- Stands a robot arm on its pedestal and holds the output of the first joint, while the arm turns above.
- Datum: pedestal's top face z = 0, joint axis.
- Pedestal: M16 threads on a 170 mm square; two Ø8 dowels at x ±98, standing 10 mm up.
- Joint output: flat face at z 70.5 with a Ø76 pilot 4 mm long. Ten M8 screws enter it from below on Ø100, at 30° steps without 0° and 180°. A Ø6 dowel at 135° stands out 7 mm.
- Turning parts: a reducer flange of Ø180 from z 94.5 up, and a housing of Ø190 from z 110.5 up.
- Cables rise through the middle.
- Loads: 1,150 N m tipping, 1,147 N m about the axis.
- Carton dust; 300 a year.

The shape is a square flange that becomes a round, hollow drum with a floor partway up. I cast it in A356 and mill both sides; cut from a block, most of the metal would be chips. Sand moulds suit 300 a year, and the outside has 1.2° of draft.

The flange is 216 mm square and 30 mm thick, spot-faced to 28 under the M16 heads. Tipping puts 1,150,000 × 193 / (2 × 193² + 2 × 23²) = 2.9 kN on a bolt, which is little for M16.

A 12 mm wall takes the joint's output. Below it the drum is open to Ø174, so the M8 screws are driven from underneath before the foot is set down. Above it a skirt with a Ø182 bore surrounds the turning flange with 1 mm of play, and ends 1 mm below the housing to keep most of the dust out.

One Ø8 dowel enters a round hole and places the foot; the other enters a slot and only clocks it. The joint's dowel has a slot too, since the pilot centres.

The part in FreeCAD (millimetres):

```python
"""Foot."""

import math
import FreeCAD as App
import Part
from FreeCAD import Vector

LEAD = 0.5  # lead-in chamfer
DOWEL_FLOAT = 0.5  # each way in a radial slot, so that the pilot alone centres and the dowel only clocks
CLEARANCE = {3: 3.4, 4: 4.5, 5: 5.5, 6: 6.6, 8: 9, 10: 11, 16: 17.5}
WASHER = {5: (10, 1), 8: (16, 1.6)}  # ISO 7089, hardened: diameter, thickness
DECK_Z = 170
MOUNT = (240, 260, 19.5)
MOUNT_GAP = 3
CAB_H = 1020
MOUNT_Z = DECK_Z + CAB_H + MOUNT_GAP + MOUNT[2]
J2_Z = 1420


class LARGE:
    """One size of joint drive, with the places along its axis that follow from its parts."""
    out_count = 12
    out_m = 8
    dowel = 6
    dowel_angle = 135
    disc_t = 8
    wall = 12
    flange = 180
    out = 32
    out_pcd = 100
    pilot = 76
    recess_play = 2
    recess = flange + recess_play
    mate = out + disc_t


CAST_R = 4


class SHOULDER:
    seat = -97


class FOOT:
    side = 216
    r = 18
    t = 30
    d = 190
    bore = 174
    bolts = 170
    m = 16
    spot = 30
    seat = 28
    dowel = 8
    dowel_x = 98
    dowel_depth = 12
    draft = 1.2
    high = J2_Z + SHOULDER.seat - 1 - MOUNT_Z


def ring(pcd, count, start=0, z=0, skip=()):
    """Places on a bolt circle."""
    angles = [math.radians(start + 360 * k / count) for k in range(count) if k not in skip]
    return [Vector(pcd / 2 * math.cos(a), pcd / 2 * math.sin(a), z) for a in angles]


def grid(x, y, z=0):
    """Places at the four corners, x and y from the middle."""
    return [Vector(i * x, j * y, z) for i in (-1, 1) for j in (-1, 1)]


def corners(points, z=0):
    """A closed outline as (point, middle of the arc that leads to it, or None). A third number at a point rounds it, or, if negative, chamfers it."""
    run = []
    for k, point in enumerate(points):
        here, size = Vector(point[0], point[1], z), point[2] if len(point) > 2 else 0
        if not size:
            run.append((here, None))
            continue
        before, after = points[k - 1], points[(k + 1) % len(points)]
        back = (Vector(before[0], before[1], z) - here).normalize()
        ahead = (Vector(after[0], after[1], z) - here).normalize()
        half = back.getAngle(ahead) / 2
        leg = size / math.tan(half) if size > 0 else -size
        middle = here + (back + ahead).normalize() * (size / math.sin(half) - size) if size > 0 else None
        run += [(here + back * leg, None), (here + ahead * leg, middle)]
    return run


def outline(points, z=0):
    run = corners(points, z)
    edges = []
    for (start, _), (end, middle) in zip(run[-1:] + run, run):
        if middle is not None:
            edges.append(Part.Arc(start, middle, end).toShape())
        elif (end - start).Length > 1e-6:
            edges.append(Part.LineSegment(start, end).toShape())
    return Part.Wire(edges)


def rectangle(width, height, r=0):
    return [(i * width / 2, j * height / 2, r) for i, j in ((-1, -1), (1, -1), (1, 1), (-1, 1))]


def turned(profile):
    """Revolves a profile of (radius, z) about the z axis."""
    face = Part.Face(outline(profile))
    face.rotate(Vector(0, 0, 0), Vector(1, 0, 0), 90)
    return face.revolve(Vector(0, 0, 0), Vector(0, 0, 1), 360)


def cylinders(places, d, height):
    """Like cylinders, each going up from its place."""
    return [Part.makeCylinder(d / 2, height, place) for place in places]


def dowel_slot(x, angle, z, d, depth):
    """A radial slot, H7 across, x from the axis and going up from z."""
    r = d / 2
    a, b = Vector(x - DOWEL_FLOAT, -r, z), Vector(x + DOWEL_FLOAT, -r, z)
    c, e = Vector(x + DOWEL_FLOAT, r, z), Vector(x - DOWEL_FLOAT, r, z)
    wire = Part.Wire([
        Part.LineSegment(a, b).toShape(),
        Part.Arc(b, Vector(x + DOWEL_FLOAT + r, 0, z), c).toShape(),
        Part.LineSegment(c, e).toShape(),
        Part.Arc(e, Vector(x - DOWEL_FLOAT - r, 0, z), a).toShape(),
    ])
    slot = Part.Face(wire).extrude(Vector(0, 0, depth))
    slot.rotate(Vector(0, 0, 0), Vector(0, 0, 1), angle)
    return slot


def output_screws(s, z=0):
    """The output's bolt circle, less the two places that hold the output disc on its own."""
    return ring(s.out_pcd, s.out_count, z=z, skip=(0, s.out_count // 2))


def spot_r(s):
    return (s.out_pcd + WASHER[s.out_m][0]) / 2 + 0.5


def wall_profile(s, face, room, way):
    """The wall that bolts to a drive's output, from the pilot bore to the room behind it; its face looks along way."""
    behind = face - way * s.wall
    return [(s.pilot / 2, face, -LEAD), (s.pilot / 2, behind), (spot_r(s), behind), (spot_r(s), behind - way * 2), (room / 2, behind - way * 4, CAST_R)]


def foot_face():
    return FOOT.high + 1 - LARGE.mate


def foot_base():
    inset = FOOT.t * math.tan(math.radians(FOOT.draft))
    bottom = outline(rectangle(FOOT.side, FOOT.side, FOOT.r))
    top = outline(rectangle(FOOT.side - 2 * inset, FOOT.side - 2 * inset, FOOT.r - inset), FOOT.t)
    return Part.makeLoft([bottom, top], True, True)


def foot_outside():
    flare = (FOOT.high - FOOT.t) * math.tan(math.radians(FOOT.draft))
    return [(0, FOOT.t - 1), (FOOT.d / 2 + flare + 5, FOOT.t - 1), (FOOT.d / 2 + flare + 5, FOOT.t), (FOOT.d / 2 + flare, FOOT.t, 4), (FOOT.d / 2, FOOT.high), (0, FOOT.high)]


def foot_inside():
    skirt = LARGE.recess / 2
    return [(0, FOOT.high), (skirt, FOOT.high), (skirt, foot_face()), *wall_profile(LARGE, foot_face(), FOOT.bore, 1), (FOOT.bore / 2 + 2, 0), (0, 0)]


def foot_bolts(z):
    return grid(FOOT.bolts / 2, FOOT.bolts / 2, z)


def foot_dowels(z):
    return ring(2 * FOOT.dowel_x, 2, z=z)


def foot_holes():
    return [
        *cylinders(output_screws(LARGE, foot_face() - LARGE.wall), CLEARANCE[LARGE.out_m], LARGE.wall),
        *cylinders(foot_bolts(0), CLEARANCE[FOOT.m], FOOT.seat),
        *cylinders(foot_dowels(0)[:1], FOOT.dowel, FOOT.dowel_depth),
    ]


def foot_sole_slot():
    """One of the mounting plate's dowels enters a round hole and places the foot; the other enters this slot and only clocks it"""
    return dowel_slot(FOOT.dowel_x, 180, 0, FOOT.dowel, FOOT.dowel_depth)


def foot_slot():
    """Where the end of the output disc's dowel enters the foot."""
    depth = LARGE.dowel + 2
    return dowel_slot(LARGE.out_pcd / 2, LARGE.dowel_angle, foot_face() - depth, LARGE.dowel, depth)


foot = foot_base().fuse(turned(foot_outside())).removeSplitter()
foot = foot.cut(turned(foot_inside()))
for spot in cylinders(foot_bolts(FOOT.seat), FOOT.spot, FOOT.t - FOOT.seat):  # spot faces
    foot = foot.cut(spot)
for hole in foot_holes():
    foot = foot.cut(hole)
foot = foot.cut(foot_slot())
foot = foot.cut(foot_sole_slot())

result = foot.removeSplitter()
Part.show(result)
```
